A wire feeder sits at welding voltage, up to 44 V, and must be kept electrically apart from the earthed steel arm that carries it. Design what goes between them.

Datum is the centre of four M10 threads in the arm's flat front, at ±25 mm across and ±60 mm up. The arm is 120 mm wide with a 10 mm wall. The feeder's four M10 through-bolts stand at ±60 and ±125 mm about a point 44 mm outboard of the datum. They reach 25 mm beyond its flat back, which is 175 mm wide and 320 mm high. It weighs 16 kg.

One arm is the mirror image of the other, and I want a single part for both. Conductive dust is about. The quantity is 60 a year.

Phenolic laminate insulates, holds threads and stays stiff under 16 kg. I take a block 180 × 290 × 30 mm, sawn from plate and finished on the mill.

The thickness follows from the bolts. They reach 25 mm in, so 30 mm keeps their live ends 5 mm from the arm. They screw into M10 threads in the laminate itself, so no metal passes from one side to the other.

The block's own screws to the arm lie under the feeder. Their counterbores are 22 mm wide and 17 mm deep. A 10 mm head on a 2 mm washer then stays 5 mm below the live back, and 13 mm of laminate remains under the washer.

Both hole patterns are symmetrical about mid-height, so the block turned upside down fits the opposite arm.

The model, in OpenSCAD:

```openscad
// Feeder insulator, as it stands on one of the arms: x runs outboard, z up, and the feeder lies on the -y face.
//
// The origin is the block's middle, 44 mm (WIRE_U + FEEDER_U) outboard of the datum and 15 mm ahead of the arm's front.

$fn = 96;
eps = 0.01;

BOTH = [-1, 1];
CLEAR_10 = 11;  // ISO 273 medium

function corners(a, b) = [for (i = BOTH, j = BOTH) [i * a, j * b]];

WIRE_U = 14;
FEEDER_U = 30;
INSULATOR = [180, 30];
INSULATOR_L = 290;
FEEDER_THREAD = 10;
FEEDER_SCREWS = corners(60, 125);
INSULATOR_SCREWS = corners(25, 60);
WASHER_SEAT = [22, 17];

// A hole from the -y face; threads stand at their major diameter.
module hole(x, z, d, depth) {
    translate([x, -INSULATOR[1] / 2 - eps, z])
        rotate([-90, 0, 0])
            cylinder(d = d, h = depth + eps);
}

difference() {
    cube([INSULATOR[0], INSULATOR[1], INSULATOR_L], center = true);

    for (p = FEEDER_SCREWS)
        hole(p[0], p[1], FEEDER_THREAD, INSULATOR[1] + eps);

    for (p = INSULATOR_SCREWS) {
        x = p[0] - WIRE_U - FEEDER_U;
        hole(x, p[1], CLEAR_10, INSULATOR[1] + eps);
        hole(x, p[1], WASHER_SEAT[0], WASHER_SEAT[1]);
    }
}
```
